Operators look straight at this machine head, and its motor needs a cover. Sizes count from the right face of a 16 mm upright plate (x to the right, y rearward, z up). The plate's front edge is at y −30 and its top at z 116, the corner between them is rounded to a radius of 3 mm, and there are M3 threads in the top at x −8, y −10 and 18. The motor stands to the left, from x −46 to −112, y −24 to 32 and z 54 to 110; it runs warm, and its lead leaves to the rear. A crank on its shaft swings to and fro between motor and plate, from x −28 to −18, and comes forward to y −14. Below, a separate guard lies in the same front plane; above z 45 it reaches from x 0 to −31 and up to z 83. Nothing loads the cover except a hand. We make 200 a year.

Only the front, the left side and the top are in view, so the cover has just those three faces. Rear and underside stay open, which lets heat out and leaves the lead free.

It is cut from 1.2 mm DC01 sheet and bent twice, with no welded corner, then painted. The front is 118 mm wide and runs from z 46 to 117.2; side and top reach back 70 mm. That leaves about 5 mm beside the motor and 6 mm above it.

The top lies on the plate's upper edge and the front against its front edge, so two M3 screws from above are enough to hold it, and it comes off without loosening the motor. The lower right corner of the front is cut away up to z 84, which leaves a 1 mm joint above the guard in the same plane. The cut ends at z 84 over its whole width. If it ran up to z 98 beside the plate, it would leave an opening 16 mm wide and 15 mm high between guard, plate and cover, which lets a finger in, and the crank moves only 17 mm behind the front.

The model, in FreeCAD:

```python
"""Head cover."""

import FreeCAD as App
import Part
from FreeCAD import Vector
from math import sqrt

X, Y, Z = Vector(1, 0, 0), Vector(0, 1, 0), Vector(0, 0, 1)
CLEAR = {3: 3.4, 4: 4.5, 5: 5.5, 6: 6.6, 8: 9, 10: 11}  # ISO 273 clearance holes
PLATE_T = 16
PLATE_FRONT = -30
PLATE_TOP = 116
SHEET = 1.2
COVER_X = -118
COVER_LOW = 46
COVER_D = 70
COVER_SCREWS = (-10, 18)


def block(xs, ys, zs):
    return Part.makeBox(xs[1] - xs[0], ys[1] - ys[0], zs[1] - zs[0], Vector(xs[0], ys[0], zs[0]))


def bent(run, depth, t):
    """The section of sheet t thick, flat along x and up along y, bent with an inside radius of t."""
    def arc(start, r, end):
        middle = 2 * t - r / sqrt(2)
        return Part.Arc(start, Vector(middle, middle, 0), end).toShape()

    a, b = Vector(run, 0, 0), Vector(2 * t, 0, 0)
    c, d = Vector(0, 2 * t, 0), Vector(0, depth, 0)
    e, f = Vector(t, depth, 0), Vector(t, 2 * t, 0)
    g, h = Vector(2 * t, t, 0), Vector(run, t, 0)
    return Part.Face(Part.Wire([
        Part.makeLine(a, b),
        arc(b, 2 * t, c),
        Part.makeLine(c, d),
        Part.makeLine(d, e),
        Part.makeLine(e, f),
        arc(f, t, g),
        Part.makeLine(g, h),
        Part.makeLine(h, a),
    ]))


y = PLATE_FRONT - SHEET
top = PLATE_TOP + SHEET
back = y + COVER_D
bend = 2 * SHEET
gap = SHEET + 0.2

# The front sheet with its west flange
west = bent(-COVER_X, COVER_D, SHEET).extrude(Z * (top - bend - COVER_LOW))
west.translate(Vector(COVER_X, y, COVER_LOW))
west_wall = block((COVER_X, COVER_X + SHEET), (y + 3 * SHEET, back), (COVER_LOW, top - gap))

# The top flange
upper = bent(top - COVER_LOW, COVER_D, SHEET).extrude(Z * (-COVER_X - bend))
upper.Placement = App.Placement(Vector(COVER_X + bend, y, top), App.Rotation(Y, 90))
upper_wall = block((COVER_X + gap, 0), (y + 3 * SHEET, back), (PLATE_TOP, top))

cover = west.multiFuse([west_wall, upper, upper_wall]).removeSplitter()
cover = cover.cut(block((-32, 0), (y, PLATE_FRONT), (COVER_LOW, 84)))  # 1 above the guard, which keeps fingers from the crank
for screw in COVER_SCREWS:
    cover = cover.cut(Part.makeCylinder(CLEAR[3] / 2, SHEET, Vector(-PLATE_T / 2, screw, PLATE_TOP), Z))

result = cover.removeSplitter()
Part.show(result)
```
